For 100,000 toys a year we need a cover that a child clips over a wet cell by hand and lifts off to change the plate. It drops into a tray's pocket 19.6 mm wide, from y 1.2 to 22.4 mm behind the tray's front edge, and its underside, our z datum, rests over a sponge that pushes up with 1 N. In front, two lugs at x ±6.3 to ±8.5 reach back to y 2.5, with undersides at z 1.15; at y 20, barbs on the side walls stand in by 0.5 mm, with their points at z 1.1 and undersides sloping at 30°. Two contacts need free access from the front, over x ±5.7 and back to y 6.3. The rear wall has a notch 5.2 mm wide, which opens into a finger slot from y 23.6 on, and nothing may rise above z 1.9.

The cover has to snap many times beside brine, so it is a flat ABS moulding, 1.1 mm thick and 19.4 mm wide, and no separate clip can be lost.

A front notch 11.8 mm wide clears the contacts and leaves two toes, which go under the lugs. The child hooks these in first and presses the rear down.

At the rear, a 1.1 mm slot on each side frees an arm 1.6 mm wide. It bends inward by 0.4 mm to pass its barb. From root to barb it is 9.4 mm long, and with its rib and bevel its outer face lies 0.91 mm from the neutral axis, so the strain is 3 × 0.91 × 0.4 / 9.4² = 1.2 %, which ABS bears repeatedly. The arm's top edge is bevelled at 30° to match the barb, so a pull on the tab releases it.

The sponge pushes on the middle, so five ribs 0.4 mm high stiffen the plate. A rib 0.8 mm high along each arm keeps it from lifting. The 5 mm tab lies in the rear notch, where a fingernail reaches it.

The model, in build123d:

```python
"""Cell cover. Its toes go under two lugs of the tray. At the rear a spring arm on each side clicks under a barb, and lets go at about 7 N on the tab."""

import math
from build123d import *

WALL = 1.2
THIN = 1.1                          # inner walls
PLAY = 0.1                          # running gap a side
BARB = 0.5
CELL_W = 22
CELL_H = 5.4
GRIP_Y = 22.4
STACK_W = 18
STACK_Y = (6.6, 22)
TAB_X = (0.7, 5.7)
COVER_T = 1.1
COVER_Z, CLIP_Y, CLIP_ROOT, CLIP_W, CLIP_SLOPE = 3.5, 20, 10.6, 1.6, 30     # the cover's two spring arms, and the underside of their barbs
Y = Vector(0, 1, 0)


def block(x, y, z):
    """A box between two x, two y and two z."""
    return Solid.make_box(*(abs(b - a) for a, b in (x, y, z)), Plane((min(x), min(y), min(z))))


def both_sides(*shapes):
    return [*shapes, *(shape.mirror(Plane.YZ) for shape in shapes)]


inner, rear, bite = CELL_W / 2 - WALL - PLAY, GRIP_Y - PLAY, BARB - PLAY
with BuildPart() as cover:
    with BuildSketch():
        with Locations((0, WALL + PLAY)):
            RectangleRounded(2 * inner, rear - WALL - PLAY, 1.2, align=(Align.CENTER, Align.MIN))
        with Locations((0, GRIP_Y)):
            RectangleRounded(5, 3.8, 0.6)       # to lift it by
        RectangleRounded(2 * TAB_X[1] + 0.4, 2 * STACK_Y[0] - 0.4, 0.5, mode=Mode.SUBTRACT)
        with Locations(*((side * (inner - CLIP_W - THIN / 2), rear) for side in (1, -1))):
            SlotOverall(2 * (rear - CLIP_ROOT), THIN, rotation=90, mode=Mode.SUBTRACT)
    extrude(amount=COVER_T)
    with BuildSketch(Plane.XZ.offset(-CLIP_ROOT)):      # the bevels that the barbs bear on
        Polygon((inner, COVER_T), (inner - bite, COVER_T), (inner, COVER_T - bite * math.tan(math.radians(CLIP_SLOPE))), align=None)
        mirror(about=Plane.YZ)
    extrude(amount=rear - CLIP_ROOT, dir=Y, mode=Mode.SUBTRACT)
    with BuildSketch(Plane((0, sum(STACK_Y) / 2, COVER_T))):        # ribs
        with GridLocations(0, 3, 1, 5):
            SlotOverall(STACK_W - 5.5, 1.2)
    extrude(amount=0.4, taper=10)
    add(both_sides(block((inner - CLIP_W, inner - CLIP_W + 1), (CLIP_ROOT - 4, CLIP_Y + 1), (COVER_T, CELL_H - COVER_Z))))      # keep the arms from lifting

result = cover.part
```
